In the hip drive of a walking exoskeleton, two side plates stand 30 mm apart. We need the wall between them on the pivot's side, which also stops the joint at both ends of its travel.

From the pivot axis, y points to the drive screw and z to the motor. The plates' rear edge is at y = 17 down to z = 75, and sweeps back from there round the pivot, at a radius of 28 mm; their top is at z = 168. M8 screws enter from both sides at y = 29, z = 72, 100 and 128, and a 4 mm dowel passes at (29, 86). The carriage needs everything beyond y = 50.

The crank is 27 mm wide. At full extension its flank lies through (16.5, 35.4) and (29.2, 41.4); at full flexion the other flank lies through (-2.4, 28.6) and (-9.7, 31.9). The drive can push it there with 150 Nm. A sensor lead enters at (28, 53) from the outer plate and turns up the front. A cable clip sits on top, its M4 screw at y = 23 and 10 mm toward the wearer. 200 a year, left and right.

The wall has to tie the plates together and take the crank's blows, so I mill it 30 mm thick from 7075-T6 and anodise it.

Its tail carries the two stops as flats that lie exactly along the crank's flanks, so each lands on a face and not on an edge. The flexion flat is the harder worked, being nearer the pivot: 150 Nm at 18 mm is 8.3 kN, on 8 × 27 mm, or 39 MPa.

Three M8 threads run right through, so screws can enter from either side. A reamed 3.98 mm hole holds the dowel by a press fit. The front face stands at y = 40, clear of the carriage, and steps back to y = 30 at the top. An 8 mm notch above the stops lets the sensor lead through to the front. Two further notches, below and above the top screw, save mass. Two M4 threads on top, 10 mm either side of the middle, let one part serve left and right.

The model, in FreeCAD:

```python
"""Hip web."""

import math
import FreeCAD as App
import Part
from FreeCAD import Vector

HIP_TILT = 10                     # degrees by which the drive leans back from the torso
HIP_RANGE = (-20, 135)
HEAD = 153
CRANK_ANGLE = 22 - HIP_TILT
BOLT = 8
BOLTS = (72, 100, 128)
TURNS = tuple(HIP_TILT - a for a in HIP_RANGE)
THROAT = (-50, -32, -30)
CRANK_R = 45
CHEEK_PAD = 15
CHEEK_RIM = 2.5
HOUSING_BACK = 17
CAP_ANGLE = 62
SENSOR_WIRE_R = 60
HUB_R = 25
EYE_R = 12
WEB_Y, WEB_BOLT_Y, WEB_DOWEL = 40, 29, (29, 86)
TOP_CLIP = (10, 23)
MOTOR_SHOULDER = 15
PITCH = {4: 0.7}
X = Vector(1, 0, 0)
Z = Vector(0, 0, 1)


def polar(r, degrees):
    return r * math.cos(math.radians(degrees)), r * math.sin(math.radians(degrees))


def rounded_corner(before, corner, after):
    """Start, middle and end of the arc that rounds a corner (u, v, r); the corner alone if it has no r."""
    p = Vector(0, *corner[:2])
    if len(corner) < 3 or not corner[2]:
        return [p]
    a, b = (Vector(0, *before[:2]) - p).normalize(), (Vector(0, *after[:2]) - p).normalize()
    half, r = math.acos(a.dot(b)) / 2, corner[2]
    return [p + a * (r / math.tan(half)), p + (a + b).normalize() * (r / math.sin(half) - r), p + b * (r / math.tan(half))]


def closed(stations):
    edges = []
    for here, following in zip(stations, stations[1:] + stations[:1]):
        if len(here) == 3:
            edges.append(Part.Arc(*here).toShape())
        if (here[-1] - following[0]).Length > 1e-6:
            edges.append(Part.LineSegment(here[-1], following[0]).toShape())
    return Part.Face(Part.Wire(edges))


def outline(*corners):
    """A face in (y, z) through corners (u, v), or (u, v, r) where they are rounded."""
    return closed([rounded_corner(corners[k - 1], c, corners[(k + 1) % len(corners)]) for k, c in enumerate(corners)])


def rect(u0, u1, v0, v1, r=0):
    return outline((u0, v0, r), (u1, v0, r), (u1, v1, r), (u0, v1, r))


def pad_x(face, x0, x1):
    """Extrudes a face in (y, z) from x0 to x1."""
    return face.translated(X * x0).extrude(X * (x1 - x0))


def tapped(at, way, m, depth):
    """A blind thread with its core drilled three pitches deeper."""
    r, drilled = round(m - PITCH[m], 1) / 2, depth + 3 * PITCH[m]
    return [Part.makeCylinder(m / 2, depth, at, way),
            Part.makeCylinder(r, drilled, at, way),
            Part.makeCone(r, 0, 0.6 * r, at + way * drilled, way)]


def reamed(at, way, d, depth):
    """H7, with a lead-in."""
    r, sink = d / 2, d + 0.8
    return [Part.makeCylinder(r, depth, at, way),
            Part.makeCone(sink / 2, r, sink / 2 - r, at, way)]


def crank_eye():
    return (*polar(CRANK_R, CRANK_ANGLE), EYE_R)


def flank(circle, side, turn, along):
    """A point so far along the crank's straight flank from its hub to a circle, with the crank turned."""
    u, v, r = circle
    normal = turn + math.degrees(math.atan2(v, u) + side * math.acos((HUB_R - r) / math.hypot(u, v)))
    (y0, z0), (dy, dz) = polar(HUB_R, normal), polar(along, normal - side * 90)
    return y0 + dy, z0 + dz


def web_corners():
    """The wall between the cheeks on the pivot's side, from its tail round to its top. The tail's two flats are the joint's metal stops:
    the crank's flanks land on them at full flexion and at full extension."""
    top, (straight, bent) = HEAD + MOTOR_SHOULDER, TURNS
    return [*[flank(THROAT, -1, bent, s) for s in (22, 14)], *[flank(crank_eye(), 1, straight, s) for s in (30, 44)],
            (WEB_Y, 62, 4), (WEB_Y, top - 30, 4), (30, top - 16, 7), (30, top)]


def lead_notch():
    """Takes the joint sensor's lead in above the stop.."""
    y, z = polar(SENSOR_WIRE_R, CAP_ANGLE)
    face = closed([[Vector(0, y, z + 4), Vector(0, y - 4, z), Vector(0, y, z - 4)],
                   [Vector(0, WEB_Y + 5, z - 4)],
                   [Vector(0, WEB_Y + 5, z + 4)]])
    return pad_x(face, -CHEEK_PAD, CHEEK_PAD)


def web_sketch():
    return outline(*web_corners(), (HOUSING_BACK, HEAD + MOTOR_SHOULDER), (HOUSING_BACK, 61, 30))


part = pad_x(web_sketch(), -CHEEK_PAD, CHEEK_PAD)
cuts = [lead_notch()]
for z in BOLTS:
    cuts.append(Part.makeCylinder(BOLT / 2, 2 * CHEEK_PAD, Vector(CHEEK_PAD, WEB_BOLT_Y, z), -X))
cuts += reamed(Vector(CHEEK_PAD, *WEB_DOWEL), -X, 3.98, 2 * CHEEK_PAD)
for z0, z1 in (BOLTS[1:], (BOLTS[2], HEAD + 9)):   # notches below and above the top bolt
    cuts.append(pad_x(rect(HOUSING_BACK + CHEEK_RIM, 60, z0 + 7, z1 - 7, 6.8), -CHEEK_PAD, CHEEK_PAD))
for x in (-TOP_CLIP[0], TOP_CLIP[0]):   # for the trunk cable's clip
    cuts += tapped(Vector(x, TOP_CLIP[1], HEAD + MOTOR_SHOULDER), -Z, 4, 8)

result = part.cut(cuts).removeSplitter()
Part.show(result)
```
